A hand-turned sleeve locks a coolant plug onto its socket. Measure forward from the face where the sleeve bears on its thrust collar.

- Bush: 22.04 mm barrel running 2.8 mm back from the datum; collar 23.6 mm across ahead of it. A fixed hexagon face stands 2.9 mm behind the datum.
- Socket: two opposite 4.5 mm pins on a body needing a 24 mm clear bore. Locked, the pin centres rest at 23.6 mm. They can be drawn up to 6 mm further back, no more.
- The springs start to resist when the pins reach 32.6 mm. The turn must draw the pins in from there, within 120°.
- Lock: holds 480 N, and stays locked if the plug is knocked in by 1 mm. The pin must be visible.
- Colour band: silicone, 5 mm wide, 25.7 mm bore, to be held stretched by about 1%.
- Room: 32 mm across, and 45 mm forward of the datum.
- The mill indexes but cannot rotate the work while cutting.
- Wet hands, coolant drips; 5,000 a year.

Stainless 316 tube resists the drips and carries the lock load. It is turned and knurled, then the two slots are milled on an indexer. Their flanks lie along the pin, and the one that bears it is finished from a single index, so it has no step. With the slot's mouth uppermost that flank is nowhere undercut, and a small ball-nosed cutter follows it while the work stands still.

The slots are 5 mm wide for the 4.5 mm pins and cut right through, so the pin can be seen. Each ramp climbs at 55° and flattens in an arc, 86° in all. The pin then drops 4.5 mm into a straight recess. Less the pin's 2.25 mm radius and the crest's 0.8 mm rounding, 1.45 mm of straight wall holds it, and 0.45 mm still does after a 1 mm knock.

The front is 29 mm across with a 2.5 mm wall. A knurl gives grip without adding diameter. The band sits in a 26 mm waist, where the wall is 1 mm. That section is 79 mm², so 480 N pulls it to 6 MPa. A 2.7 mm long lip bears on the collar.

CAD program (build123d, mm):

```python
"""Bayonet sleeve, about the axis z, which points forward.

The face that bears on the thrust collar lies at z = 34.4.
"""

from math import asin, cos, degrees, radians, sin, tan
from build123d import *

hex_to = 31.5
small_edge = 0.2
length = 70
sleeve_d, sleeve_bore, rim = 29, 24, 0.4
rear_d, knurl_d, knurl_from = 25.6, 28.5, 35.5
knurl_pitch, knurl_depth, knurl_teeth, knurl_rows = 0.8, 0.3, 80, 12  # rolled at 45 degrees; drawn as flat-topped diamonds
waist_from = 43
waist_to = 48
waist_d = 26
slot_w, slot_z, recess_depth, crest_z, crest_r = 5, 52.8, 5, 55.8, 0.8
ramp_r = 15  # unrolled at mid-wall, the ramp leaves the recess in an arc
ramp_angle = 55  # and runs on to the rim as a steady helix
entry_turn = 76  # from the recess to the lead-in for the socket's two 4.5 mm pins
shell_end = 35.5
end_play = 0.1
lip_bore = 22.1
collar_t = 1
bush_from, bush_to = hex_to + end_play, shell_end - end_play
sleeve_from, lip_to = bush_from + end_play, bush_to - collar_t
track_r, sleeve_wall = (sleeve_d + sleeve_bore) / 4, (sleeve_d - sleeve_bore) / 2
helix_z = slot_z + ramp_r * (1 - cos(radians(ramp_angle)))
twist = degrees((ramp_r * sin(radians(ramp_angle)) + (length - helix_z) / tan(radians(ramp_angle))) / track_r)
sleeve_rear = [(rear_d, sleeve_from), (knurl_d, knurl_from), (knurl_d, waist_from), (sleeve_d, waist_to)]
sleeve_rim = [(sleeve_d, length - rim), (sleeve_d - 2 * rim, length)]
sleeve_inside = [
    (sleeve_bore + 2 * rim, length), (sleeve_bore, length - rim), (sleeve_bore, lip_to),
    (lip_bore + 2 * small_edge, lip_to), (lip_bore, lip_to - small_edge), (lip_bore, sleeve_from)]


def half_section(*corners):
    """Draws the half section of a turned piece."""
    Polygon(*[(d / 2, z) for d, z, *_ in corners], align=None)
    for d, z, *radius in corners:
        if radius:
            fillet(vertices().sort_by_distance((d / 2, z))[0], *radius)


def groove(d0, d1, z, width):
    """Cuts a square groove out of a half section."""
    with Locations((d0 / 2, z)):
        Rectangle((d1 - d0) / 2, width, align=Align.MIN, mode=Mode.SUBTRACT)


def track(turn):
    """The plane across a bayonet slot, so many degrees from its recess: x along the pin, y toward the flank that bears it."""
    along = radians(turn) * track_r
    slope = asin(min(along / ramp_r, sin(radians(ramp_angle))))
    z = slot_z + ramp_r * (1 - cos(slope)) + (along - ramp_r * sin(slope)) * tan(slope)
    return Plane(Rot(0, 0, turn) * Pos(track_r, 0, z) * Rot(90 + degrees(slope), 0, 0))


def slot_recess():
    """Where a pin rests when locked, and the short rounded crest that keeps it there, as (across, z)."""
    with BuildSketch() as recess:
        with Locations((0, slot_z + recess_depth / 2)):
            SlotCenterToCenter(recess_depth, slot_w, rotation=90)
        with Locations((0, crest_z)):
            Rectangle(slot_w, 0.8 * slot_w, align=(Align.MIN, Align.MAX))
        fillet(recess.vertices().sort_by_distance((slot_w / 2, crest_z))[0], crest_r)
    return recess.sketch


def slot_entry():
    """The lead-in at a slot's mouth, as (across, z): it takes the point off the ramp's end."""
    with BuildSketch() as entry:
        with Locations((0, track(entry_turn).origin.Z)):
            Rectangle(1.2 * slot_w, 1.2 * slot_w, rotation=45, align=Align.MIN)
    return entry.sketch


def bayonet_slot():
    """One unbroken track, whose flanks lie along the pin all the way, with its recess and lead-in."""
    with BuildPart() as slot:
        for turn in range(0, round(twist) + 10, 5):
            with BuildSketch(track(turn)):
                Rectangle(2 * sleeve_wall, slot_w)
        loft()
        for turn, outline in ((0, slot_recess()), (entry_turn, slot_entry())):
            with BuildSketch(Plane.YZ.rotated((0, 0, turn))):
                add(outline)
            extrude(amount=sleeve_d)
    return slot.part


def knurl_tooth():
    """One diamond of the knurl, on the x axis; its foot is sunk into the knurl's root."""
    side, height = 0.95 * knurl_pitch, 1.1 * knurl_depth
    with BuildPart() as tooth:
        with BuildSketch(Plane.YZ.offset(knurl_d / 2 - height)):
            Rectangle(side, side, rotation=45)
        extrude(amount=height, taper=45)
    return tooth.part


row = (waist_from - knurl_from) / (knurl_rows + 1)
with BuildPart() as sleeve:
    with BuildSketch(Plane.XZ):
        half_section(*sleeve_rear, *sleeve_rim, *sleeve_inside)
        groove(waist_d, sleeve_d, waist_from, waist_to - waist_from)
        groove(knurl_d - 2 * knurl_depth, sleeve_d, knurl_from, waist_from - knurl_from)
    revolve(axis=Axis.Z)
    # Two slots half a turn apart
    with PolarLocations(0, 2):
        add(bayonet_slot(), mode=Mode.SUBTRACT)
    # Knurl: each row of diamonds stands half a tooth further round
    with Locations([Location((0, 0, knurl_from + k * row), k * 180 / knurl_teeth) for k in range(1, knurl_rows + 1)]):
        with PolarLocations(0, knurl_teeth):
            add(knurl_tooth())

result = sleeve.part
```
